- An electronic controller slides into a cabinet from the front. This part carries and guides its left side; another rail carries the right.
- Datum: the lower left corner of a window in an upright 5 mm stainless plate, at the plate's front face.
- Window: 272 mm wide, 52 mm high. The rail's front end is held in this corner.
- Controller body: 265 x 30 x 400 mm, 5 kg, centred in the window's width, with its underside 2 mm above the sill. That leaves 3.5 mm beside it.
- Rear end: meets a 4 mm stainless stop plate whose front face is 404 mm back. The stop is fixed to a crossbar, which carries that end.
- An M4 stud points down from the rail, 10 mm from the window's left edge and 383 mm back. Its head must not catch the controller.
- Load: half the controller's weight, 25 N.
- Dry, indoors; hands reach in.
- 200 a year.

An angle supports the controller from below and guides its side in one piece. It is laser-cut from 1.5 mm stainless 304, which welds to the plate and the stop, and bent once. The sheet leaves 2 mm beside the controller and 0.5 mm under it.

The flat leg is 17 mm wide and reaches 13.5 mm under the body. The upright leg is 18 mm high and gives stiffness. With 25 N in the middle of a 400 mm span, the moment is 25 x 400 / 4 = 2,500 N·mm. The angle's section modulus is about 121 mm³, so the stress is about 21 MPa. The flat leg alone has 17 x 1.5² / 6 = 6.4 mm³; it would see 390 MPa and bend for good.

For the first 26 mm the upright leg rises to 46 mm, which gives a long weld to the window's edge. The rail is 404 mm long and ends at the stop. A 4 mm hole takes the stud, whose head lies flush.

Laser-cut edges left sharp would cut a hand that reaches in, and so would a square corner on the tall end, 46 mm up and 26 mm back. The edges round both faces of the sheet are therefore broken by 0.3 mm, and that corner is rounded to 5 mm, well behind the weld. The stud's hole keeps its full rim, because the stud is pressed in and grips by that metal.

The part in CadQuery (millimetres):

```python
"""Left rail."""

import cadquery as cq

M4 = (4, 0.7)
WALL = 12
RAIL_T, RAIL_W, RAIL_H, RAIL_EAR = 1.5, 17, 18, (26, 46)
CROSSBAR_DEPTH = 420
BAY_STOP = (22, 30, 4)
RAIL_STUD_IN = 10
EAR_R, EDGE_BREAK = 5, 0.3  # the tall end's free corner; the sheet's edges
RAIL_STUD_DEPTHS = {-1: 395, 1: 240}

side = -1
end = CROSSBAR_DEPTH - BAY_STOP[2]

length = end - WALL
angle = (
    cq.Workplane("XY")
    .polyline([
        (0, 0),
        (-side * RAIL_W, 0),
        (-side * RAIL_W, RAIL_T),
        (-side * RAIL_T, RAIL_T),
        (-side * RAIL_T, RAIL_EAR[1]),
        (0, RAIL_EAR[1]),
    ])
    .close()
    .extrude(-length)
)
angle = (
    angle.edges("|Z")
    .edges(cq.selectors.NearestToPointSelector((0, 0, -length / 2)))
    .fillet(2 * RAIL_T)
)
angle = (
    angle.edges("|Z")
    .edges(cq.selectors.NearestToPointSelector((-side * RAIL_T, RAIL_T, -length / 2)))
    .fillet(RAIL_T)
)

angle = angle.cut(
    cq.Workplane("XY", origin=(0, RAIL_H, -RAIL_EAR[0] - length))
    .box(RAIL_W, RAIL_EAR[1], length, centered=(True, False, False))
)
angle = (
    angle.edges("|X")
    .edges(cq.selectors.NearestToPointSelector((-side * RAIL_T / 2, RAIL_EAR[1], -RAIL_EAR[0])))
    .fillet(EAR_R)
)

# Hands reach in, so the edges are broken; the stud's hole is cut afterwards and keeps its full rim.
rims = [
    e for e in angle.edges().vals()
    if e.Length() > 1.1 * RAIL_T  # not those across the sheet
    and (e.Length() < length - 1 or abs(e.Center().x) > RAIL_W - 1)  # nor the bend's own lines
]
angle = angle.newObject(rims).chamfer(EDGE_BREAK)
angle = angle.cut(
    cq.Workplane("XZ")
    .center(-side * RAIL_STUD_IN, WALL - RAIL_STUD_DEPTHS[side])
    .circle(M4[0] / 2)
    .extrude(-RAIL_T)
)

result = angle
```
